Behind the rear cover of a mobile robot, this part holds the controls that staff reach through holes in that cover, so that the cover comes off without leads. Heights are from the electronics deck it stands on, and sideways places from the robot's centre line, left positive: four 22 mm panel devices at +35, -17, -69 (the push button) and -121, all 110 high, and an 80 mm fan at +110, 95 high, with M4 screws on a 71.5 mm square. Small battery leads must pass through at +8 and +20, about 45 high, and the cover leaves 170 mm above the deck. The deck has three M4 threads for the panel, at -95, +9 and +110, 12 mm from its rear edge. Someone may push a button with 100 N. One per robot, 200 a year.

All devices mount from one face, so a single upright sheet with a bent foot does the job. I use 3 mm 5052, laser cut with every hole in one pass, bent once and anodised.

The sheet is 298 mm wide and 142 high. Its foot reaches 22 mm forward and takes three M4 screws.

The battery leads get a window of 155 x 47 mm with round corners. It costs stiffness where the sheet bends most. Beside it remain two legs, 30 mm wide on the right and 113 on the left. The button stands nearer the narrow one, which takes about 75 of the 100 N. At the window's lower edge, 87 mm below the push, that gives 6.5 N m and about 145 MPa. 5052-H32 yields at 160 MPa or more, so the panel holds, but with only a tenth in hand. The leads don't need so wide a window: before the part is made, it should start at -40 instead of -110. The right leg is then 100 mm wide and bears about 52 MPa.

The devices sit in 22.5 mm holes, and the fan draws its air through one of 77 mm.

The part in build123d (millimetres):

```python
"""Service panel. It stands on the electronics plate; the battery's small leads come through its window.
z is measured from the floor, with the top of the electronics deck at 180; x points aft, and y left from the robot's centre line."""

import math
from build123d import *

DOWN = (0, 0, -1)
LEFT = (0, 1, 0)
AFT = (1, 0, 0)
FORE = (-1, 0, 0)
CLEAR = {3: 3.4, 4: 4.5, 5: 5.5, 6: 6.6, 8: 9, 10: 11}
STOP_HOLE = 22.5
SWITCH_Z = 290
SWITCH_Y = (35, -17, -69, -121)
FAN_AT = (110, 275)
FAN = (80, 25)
FAN_HOLES = 71.5
DECK_PLATE_Z = 175
DECK_PLATE_T = 5
SERVICE_X, SERVICE_Y, SERVICE_TOP, SERVICE_T = 651, (-140, 158), 322, 3  # a panel for the switches and the fan, so that no lead goes to a cover


def contour(corners, inset=0.0):
    """A face inside corners (u, v) or (u, v, radius), its outline moved inward by inset."""
    spots = [Vector(c[0], c[1]) for c in corners]
    radii = [c[2] if len(c) > 2 else 0 for c in corners]
    if sum(a.cross(b).Z for a, b in zip(spots, spots[1:] + spots[:1])) < 0:
        spots, radii = spots[::-1], radii[::-1]
    edges, ends = [], []
    for before, spot, after, radius in zip(spots[-1:] + spots, spots, spots[1:] + spots[:1], radii):
        come, go = (spot - before).normalized(), (after - spot).normalized()
        turn = math.atan2(come.cross(go).Z, come.dot(go))
        inward = Vector(-(come + go).Y, (come + go).X).normalized()
        spot += inward * inset / math.cos(turn / 2)
        radius = max(radius - math.copysign(1, turn) * inset, 0) if radius else 0
        leg = radius * math.tan(abs(turn) / 2)
        ends.append((spot - come * leg, spot + go * leg))
        if radius:
            crown = spot + inward * math.copysign(radius / math.cos(turn / 2) - radius, turn)
            edges.append(Edge.make_three_point_arc(ends[-1][0], crown, ends[-1][1]))
    edges += [Edge.make_line(a[1], b[0]) for a, b in zip(ends, ends[1:] + ends[:1]) if (a[1] - b[0]).length > 1e-6]
    face = Face(Wire(edges))
    return face if face.normal_at().Z > 0 else -face


def panel(u0, u1, v0, v1, radius=0):
    return [(u0, v0, radius), (u1, v0, radius), (u1, v1, radius), (u0, v1, radius)]


def grid(us, vs):
    return [(u, v) for u in us for v in vs]


def square(u, v, side):
    return grid((u - side / 2, u + side / 2), (v - side / 2, v + side / 2))


def level(z):
    """Sketch plane with (u, v) = (x, y); it extrudes upward."""
    return Plane.XY.offset(z)


def across(x):
    """Sketch plane with (u, v) = (y, z); it extrudes toward +x."""
    return Plane.YZ.offset(x)


def on(plane, spots):
    return [plane.from_local_coords(tuple(spot)) for spot in spots]


def facing(point, way):
    """The place of a part whose own z points that way."""
    return Plane(point, x_dir=LEFT if abs(way[0]) > 0.9 else AFT, z_dir=way).location


def boss(diameter, length, points, way, mode=Mode.ADD):
    with Locations(*(facing(point, way) for point in points)):
        Cylinder(diameter / 2, length, align=(Align.CENTER, Align.CENTER, Align.MIN), mode=mode)


def drill(diameter, depth, points, way):
    boss(diameter, depth, points, way, Mode.SUBTRACT)


def flange(start, end, up, t, angle, outline, radius=None):
    """Bends a flange up (angle > 0) or down from the sheet's edge start-end, which lies on its underside with the sheet to its left.
    outline: the flange's length, or its corners (along the edge, outward). Returns the flange's plane."""
    start, along, up = Vector(start), (Vector(end) - Vector(start)), Vector(up)
    width, along = along.length, along.normalized()
    radius = radius or t
    hinge = Axis(start + up * (t + radius if angle > 0 else -radius), -along if angle > 0 else along)
    edge = Plane(start, x_dir=along, z_dir=along.cross(up)) * contour(panel(0, width, 0, t))
    revolve(edge, hinge, abs(angle))
    swung = Edge.make_line(start, start + up).rotate(hinge, abs(angle))
    plane = Plane(swung @ 0, x_dir=along, z_dir=swung % 0)
    corners = outline if isinstance(outline, list) else [(0, 0), (width, 0), (width, outline, min(t, 2)), (0, outline, min(t, 2))]
    extrude(plane * contour([(c[0], -c[1], *c[2:]) for c in corners]), t, dir=plane.z_dir)
    return plane


def windows(plane, outlines, depth):
    extrude([plane * contour(corners) for corners in outlines], depth, dir=plane.z_dir, mode=Mode.SUBTRACT)


def service_screws():
    return grid([SERVICE_X - 15], (-95, 9, FAN_AT[0]))


t, (y0, y1), face = SERVICE_T, SERVICE_Y, across(SERVICE_X - SERVICE_T)
low = DECK_PLATE_Z + DECK_PLATE_T + 2 * t
with BuildPart() as sheet:
    extrude(face * contour([(y0, low), (y1, low), (y1, SERVICE_TOP, 8), (y0, SERVICE_TOP, 8)]), t)
    flange((SERVICE_X, y1, low), (SERVICE_X, y0, low), FORE, t, 90, 16)
    windows(face, [panel(-110, 45, 203, 250, 15)], t)
    drill(STOP_HOLE, t, on(face, grid(SWITCH_Y, [SWITCH_Z])), AFT)
    drill(FAN[0] - 3, t, on(face, [FAN_AT]), AFT)
    drill(CLEAR[4], t, on(face, square(*FAN_AT, FAN_HOLES)), AFT)
    drill(CLEAR[4], t, on(level(low - t), service_screws()), DOWN)

result = sheet.part
```
